Tube for deionised water, 12.7 x 9.5 mm, joins a PTFE block through this fitting, at 5.5 bar cold or 2.75 bar at 80 °C, and no metal may be wetted. Measured from the block's end face, the port has 19.5 of 11/16-20 UN thread, then a 15.3 bore from 22.7 to a flat floor at 25, where an 11 bore runs on and a 12.5 x 1.5 O-ring must seal; outward, the fitting ends in a 3/4-20 UNEF flare with a nose 14.3 in diameter and 14.8 long, whose nut is tightened against a wrench. After seating, a 2.5 pin is pushed in parallel to the axis, 11.8 from it, and stands 4.8 out of the face; it must hold the fitting against 0.2 N m of tube twist wherever the thread happens to stop, on 4,000 fittings a year.

PFA is as clean as PTFE but melts, so it can be moulded, and 4,000 a year pay for the tool. Two side cores form bore, nose and lip, so no parting line crosses a seal. The bore narrows to 9.2 inside the nut thread, where the cores meet.

The O-ring sits on a 13 lip and is squeezed 23% radially. Turning the fitting a little after it seats does not change that. The square collar has four forks, so one is always within 45 degrees, or 0.16 mm of thread travel. Each fork reaches 0.4 past the pin's middle, so twist cannot push the pin out sideways. The side core for the lip also carries four 2.8 pins, which form the forks' hollows and draw out along the axis; without them, the two forks on the parting plane would lock the mould shut.

The hexagon is 19.05 across flats, for the wrench. Its corners are cut to 20.8, which thins the moulded wall and lets the pin pass by 0.15.

The part in FreeCAD (millimetres):

```python
"""Run fitting. Along z, with z = 0 at the block's end face. The mould parts on the xz plane."""

from math import cos, pi, radians, sin, tan

import FreeCAD as App
import Part
from FreeCAD import Vector

PLAY = 0.1  # off the diameter of what slips or slides in a bore
LEAD = 0.3  # lead-in chamfers
DRAFT = 1
SLOPE = tan(radians(DRAFT))
FLARE_D = 19.05
FLARE_CHAMFER = 1.5
NOSE_D, NOSE_L, NOSE_ROUND, BORE = 14.3, 14.8, 2, 9.5
PORT_D = 17.46
RUN_D = 11
SEAL_BORE = 15.3
FITTING_L, COLLAR_W, COLLAR_D, COLLAR_END = 41.3, 20.4, 26.5, 3
HEX_AF, HEX_START, HEX_END = 19.05, 5.3, 12.3
HEX_D = 20.8  # corners eased to thin the moulded wall
STUB_THREAD, STUB_L = 17.5, 24.7  # one diameter of thread, all that the block has room for
BORE_STEP, BORE_WAIST, WAIST_Z = 10.2, 9.2, 24
LIP_D, LIP_L = 13, 1.7  # its O-ring seals radially, however far the collar is tightened
PIN_RISE = 11.8
FORKS, FORK_W, FORK_H, CRADLE_D = 4, 10, 2, 2.8  # one lies within 45 degrees of where the collar seats

ORIGIN, Z = Vector(0, 0, 0), Vector(0, 0, 1)


def half_section(*points):
    """What is revolved about z: points are (diameter, z)."""
    corners = [Vector(d / 2, 0, z) for d, z in points]
    return Part.Face(Part.makePolygon(corners + corners[:1]))


def prism(points, start, end):
    """An outline of (x, y) points, extruded from z = start to z = end."""
    corners = [Vector(x, y, start) for x, y in points]
    return Part.Face(Part.makePolygon(corners + corners[:1])).extrude(Vector(0, 0, end - start))


def flare_outline(tip):
    """From the end of the nut thread over the nose to the mouth."""
    shoulder = tip - NOSE_L
    return [(FLARE_D, shoulder - FLARE_CHAMFER), (FLARE_D - 2 * FLARE_CHAMFER, shoulder),
            (NOSE_D, shoulder), (NOSE_D - NOSE_L * SLOPE, tip)]


pilot, gland, half, bevel = SEAL_BORE - PLAY, LIP_L - STUB_L, COLLAR_W / 2, 0.6

# Hexagon, held by a wrench against the flare nut; square collar, which seats on the block
hex_r = HEX_AF / 2 / cos(pi / 6)
hexagon = prism([(hex_r * cos(i * pi / 3), hex_r * sin(i * pi / 3)) for i in range(6)], HEX_START, HEX_END)
end = half - half * SLOPE
collar = prism([(half, 0), (end, half), (-end, half), (-half, 0), (-end, -half), (end, -half)], 0, COLLAR_END)

# forks for the lock pin, which reach past its middle
root, tip = half - LEAD, half + FORK_H
fork_end = FORK_W / 2 - (tip - root)
fork = prism([(root, -FORK_W / 2), (tip, -fork_end), (tip, fork_end), (root, FORK_W / 2)], 0, COLLAR_END)
fork = fork.cut(Part.makeCylinder(CRADLE_D / 2, COLLAR_END, Vector(PIN_RISE, 0, 0)))
forks = [fork.rotated(ORIGIN, Z, i * 360 / FORKS) for i in range(FORKS)]
flats = collar.multiFuse(forks + [hexagon]).removeSplitter()

# Their corners are rounded off, and their faces coned for draft
flats = flats.common(
    half_section((0, 0), (PORT_D, 0), (COLLAR_D, PLAY / 2),
                 (COLLAR_D, COLLAR_END - LEAD), (PORT_D, COLLAR_END), (PORT_D, HEX_START),
                 (HEX_D, HEX_START + LEAD), (HEX_D, HEX_END - LEAD), (PORT_D, HEX_END),
                 (0, HEX_END)).revolve(ORIGIN, Z, 360))

# Lip, pilot, port thread, neck and flare end
body = half_section((0, -STUB_L), (LIP_D, -STUB_L), (LIP_D, gland), (pilot, gland),
                    (pilot, -STUB_THREAD - bevel), (PORT_D, -STUB_THREAD), (PORT_D, HEX_END),
                    (FLARE_D, HEX_END + bevel), *flare_outline(FITTING_L),
                    (0, FITTING_L)).revolve(ORIGIN, Z, 360)
mouth = [e for e in body.Edges
         if isinstance(e.Curve, Part.Circle) and abs(e.CenterOfMass.z - FITTING_L) < 0.01]
body = body.makeFillet(NOSE_ROUND, mouth)
bore = half_section((0, -STUB_L), (RUN_D, -STUB_L), (BORE_STEP, WAIST_Z - 3), (BORE_WAIST, WAIST_Z),
                    (BORE, FITTING_L), (0, FITTING_L)).revolve(ORIGIN, Z, 360)

result = body.fuse(flats).cut(bore).removeSplitter()
Part.show(result)
```
